- One of a pair that holds a charging-contact block behind a robot's chassis and takes the docking push.
- Datum: outer face of the chassis' steel rear plate, and the robot's centre line.
- Contact block: 170 mm wide and 56 mm high. Its back is 86 mm behind the plate. One M5 screw comes from behind, 72 mm from the centre line, at the block's mid-height.
- Cable lugs and nuts stand behind the block, 32 mm from the centre line; leave them free.
- Load per bracket: 100 N towards the chassis and 50 N sideways, at every docking.
- A nut behind the block could not be held during assembly.
- Rain and road salt. 200 a year.

The block needs a strut back to the plate and a face to screw against, so one bend does the job. The bracket is 4 mm S235, 40 mm high, laser-cut, bent to an angle and welded on edge to the rear plate.

The long leg stands 92 mm from the centre line and spans the 86 mm. The foot turns inward behind the block and ends at 60 mm, clear of the lugs at 32 mm. Its M5 hole is tapped: 4 mm of steel gives five turns of thread, and no nut is needed. After welding, the bracket is painted with the chassis against rain and salt, with the tapped hole plugged.

The screw is 20 mm from the leg's middle, so the push bends the leg with 100 × 20 = 2 N·m, or 19 MPa. The sideways load at the far end adds 50 × 84 = 4.2 N·m, or 39 MPa. Together that is a quarter of the yield stress, which suits a load that returns at every docking.

CAD program (CadQuery, mm):

```python
"""Dock bracket. Takes the push of docking into the rear plate.

x is measured from the robot's centre line and y runs to the rear, with the plate's outer face at y = 386; z = 0 is the block's mid-height.
"""

import cadquery as cq

CHARGE_BACK = 472
DOCK_X = 92
DOCK_HIGH = 40
DOCK_SCREW_X = 72
MIDDLE = 25
CHEEK_END = 357
END_T = 4

REAR_Y = MIDDLE + CHEEK_END + END_T

inner_x, outer_x = DOCK_X - END_T / 2, DOCK_X + END_T / 2
inner_y = CHARGE_BACK - END_T
end_x = DOCK_SCREW_X - 12

part = (
    cq.Workplane("XY")
    .polyline([
        (inner_x, REAR_Y),
        (outer_x, REAR_Y),
        (outer_x, CHARGE_BACK),
        (end_x, CHARGE_BACK),
        (end_x, inner_y),
        (inner_x, inner_y),
    ])
    .close()
    .extrude(DOCK_HIGH / 2, both=True)
)

# The bend
part = part.edges("|Z and >X and >Y").fillet(2 * END_T)
part = part.edges(cq.selectors.NearestToPointSelector((inner_x, inner_y, 0))).fillet(END_T)

# The screw hole
part = (
    part.faces(">Y")
    .workplane(origin=(DOCK_SCREW_X, CHARGE_BACK, 0))
    .hole(5, END_T)
)

result = part
```
